Water that drips from a pump must be caught and led to a drain. The pan for this lies between the pump's feet and its base, and we need 300 a year.

Datum is the vertical centre line of the discharge, with x toward the suction. Drips fall anywhere from x = -95 to 118. The pump stands in the pan on two soles, each 160 mm long and reaching from 89 to 166 mm either side of centre. M10 bolts pass down at x = ±60, 140 mm either side. The pump weighs about 75 kg.

The base rails below have their inner faces 170 mm from centre and their outer edges at 210. Two bars, 51 mm wide, join the rails at x = ±60, level with their tops. Along x there is room from -220 to 142. The drain connection is a steel half coupling, 3/4 NPT, 33 mm across and 25 mm long, on the side away from the terminal box (+y).

The pan has to span the drips, hold both soles and rest on the rails. At 279 × 394 mm, centred at x = -10, it reaches from -149.5 to 129.5 and overlaps each rail by 27 mm.

It is S235 sheet, 2.66 mm thick, laser cut, with four sides folded up to 42 mm and the corners welded tight. The pump's soles clamp straight through the floor, which is supported below. Four 11 mm holes pass the M10 bolts and need sealant under the soles.

The outlet hole is 20 mm across, with its centre 22 mm above the underside. The 33 mm coupling must sit on flat wall above the bend, whose outer radius is 5.3 mm, so it cannot go lower. The cost is that about 9 mm of water stays in the pan, so the steel must be painted after welding.

The coupling's top is at 38.5 mm. Sides of 38 mm would end 0.5 mm below it, and its weld would find no wall there. At 42 mm they leave 3.5 mm of wall above it for the weld.

The rim is chamfered 0.3 mm, since hands reach over it.

CAD program (build123d, mm):

```python
"""Drain pan. Four sides folded up, inside radius one thickness; the corners are welded tight, but drawn open, without their beads.
The origin is the middle of the pan's underside, which lies at x = -10 from the centre line of the discharge."""

import math
from build123d import *

EDGE_BREAK = 0.3
PAN_L, PAN_W, PAN_H, PAN_T, PAN_X, PAN_CORNER_GAP = 279, 394, 42, 2.66, -10, 0.2  # the sides rise 3.5 above the outlet's coupling, for its weld
OUTLET_X = 71
OUTLET_Z = 22
OUTLET_HOLE = 20
M10_CLEAR = 11
FOOT_BOLT_X = 60
FOOT_BOLT_Y = 140


def outline(corners, plane=Plane.XY):
    """A closed sketch through corners (u, v) or (u, v, radius)."""
    with BuildSketch(plane) as sketch:
        Polygon(*[corner[:2] for corner in corners], align=None)
        for radius in sorted({corner[2] for corner in corners if corner[2:]}):
            rounded = [corner[:2] for corner in corners if radius in corner[2:]]
            fillet(sketch.vertices().filter_by(lambda vertex: any(math.dist(at, (vertex.X, vertex.Y)) < 0.001 for at in rounded)), radius)
    return sketch.sketch


def both_sides(corners):
    """The corners of one half, followed by their mirror image across u = 0."""
    return [*corners, *[(-u, *rest) for u, *rest in reversed(corners) if u]]


def facing(at, way):
    """A place whose z points the given way."""
    return Plane(at, x_dir=(0, 0, 1) if way[0] else (1, 0, 0), z_dir=way).location


t = PAN_T

def trough(width, plane):
    return outline(both_sides([(width / 2, 0, 2 * t), (width / 2, PAN_H), (width / 2 - t, PAN_H), (width / 2 - t, t, t)]), plane)

with BuildPart() as pan:
    extrude(trough(PAN_W, Plane.YZ), PAN_L / 2 - 2 * t, both=True)
    extrude(trough(PAN_L, Plane.XZ), PAN_W / 2 - 2 * t, both=True)
    with BuildSketch(Plane.XY.offset(2 * t)):
        with GridLocations(0, PAN_W - t, 1, 2):
            Rectangle(PAN_L - t, t)
        with GridLocations(PAN_L - t, 0, 2, 1):
            Rectangle(t, PAN_W - 2 * (t + PAN_CORNER_GAP))
    extrude(amount=PAN_H - 2 * t)
    chamfer(pan.edges().group_by(Axis.Z)[-1].filter_by(lambda edge: edge.length > 2 * t), EDGE_BREAK)
    with Locations((-PAN_X, 0)), GridLocations(2 * FOOT_BOLT_X, 2 * FOOT_BOLT_Y, 2, 2):
        Hole(M10_CLEAR / 2)
    with Locations(facing((OUTLET_X - PAN_X, PAN_W / 2, OUTLET_Z), (0, 1, 0))):
        Hole(OUTLET_HOLE / 2, 2 * t)

result = pan.part
```
